- Holds the lower plate of a clockwork movement above the floor of its case, at one of three pillars.
- Datum: the floor's top face, on the pillar's axis. The plate's underside is at +3.8 mm.
- The pillar comes down through the plate. It is 3.02 mm in diameter as far as +0.1, then 2.46 where it enters a 2.5 mm hole in the floor. Its shoulder on top of the plate is 4.6 mm across.
- The plate's edge comes as near as 2.8 mm to the axis.
- An M1.6 screw pulls the pillar to the floor with up to 400 N, all of it through this part.
- It must stay on the pillar when the movement is lifted out.
- Dry room; 108 a year.

This is a spacer in pure compression, so I turn a plain brass sleeve and part it off at 3.8 mm. The pillar's thick part ends 0.1 mm above the floor, so the sleeve alone sets the height.

The bore is reamed to 3.0 mm. On a pillar of 3.02 that is a light press fit, and the sleeve stays on when the movement comes out.

I make the outside 4.6 mm, the same as the pillar's shoulder, so the plate is gripped between nearly equal rings and isn't bent. That also stays inside the plate's edge, 2.8 mm from the axis.

Both outer edges have a 0.2 mm chamfer. The end faces are then rings of 4.2 by 3.0 mm, or 6.8 mm², and 400 N gives 59 MPa, which brass bears without yielding.

The model, in CadQuery:

```python
"""Frame foot. The datum, the floor's top face, lies at z = 8.5 here."""

import cadquery as cq

FLOOR_Z = 8.5
LOW_Z = 12.3
PILLAR_D = 4.6
BORE = 3
LEAD = 0.2

# outer edges get a lead-in
result = (
    cq.Workplane("XY", origin=(0, 0, FLOOR_Z))
    .circle(PILLAR_D / 2)
    .extrude(LOW_Z - FLOOR_Z)
    .edges("%CIRCLE")
    .chamfer(LEAD)
    .faces(">Z")
    .workplane(origin=(0, 0, LOW_Z))
    .hole(BORE)
)
```
